The pipe-side half of a flat-faced union in a coolant loop. It is welded to the pipe, and a loose nut pulls it on to the other half.

- Pipe: 304 stainless, 35 mm outside, 32 bore.
- Nut: G 1 1/2, 26 mm long overall. Clear diameter inside its thread is 44.8 mm. Its inward lip has a 37 mm bore and bears 5 mm behind the seal plane. To part the union it must run back 16 mm.
- Other half: flat face, 32 mm bore.
- Gasket: EPDM ring, 41 × 33 × 2 mm, to be squeezed by 10 to 25%, whoever tightens it.
- 25% propylene glycol, up to 65 °C; proof pressure 5.25 bar.
- Ten in a unit, 1,000 a year.

The squeeze must not depend on the fitter, so the metal faces have to meet. A recess 1.6 mm deep holds the 2 mm gasket and stops the squeeze at 20%. At 41.5 mm across, it also keeps the ring centred.

The flange is 44.3 mm in diameter, just small enough to pass through the nut's thread, and 5 mm thick to meet the lip. Behind it the neck has the pipe's own 35 and 32 mm, so the butt weld joins equal walls and the nut slides over with 1 mm all round.

The neck ends 32 mm from the seal plane. Run back 16 mm, the nut reaches 26, so it stays clear of the weld.

It is turned from 304 bar. Thrust at proof is 0.525 × 1,353 mm² = 0.7 kN; sheared round the neck through the 3.4 mm under the recess, that is 2 MPa. The gasket's seat is masked for coating.

CAD program (CadQuery, mm):

```python
"""Collar."""

import cadquery as cq

tube = 35
bore = 32
flange = 44.3
seat = 41.5
collar = 32
FLANGE_T = 5
SEAT_DEPTH = 1.6


def half_section(*points):
    """The section of a turned piece, from (diameter, z)."""
    return cq.Workplane("XZ").polyline([(d / 2, z) for d, z in points]).close()


def turned(*points):
    return half_section(*points).revolve(360, (0, 0), (0, 1))


collar_end = [(seat, SEAT_DEPTH), (seat, 0), (flange, 0), (flange, FLANGE_T), (tube, FLANGE_T)]

length = collar

result = turned(*collar_end, (tube, length), (bore, length), (bore, SEAT_DEPTH))
```
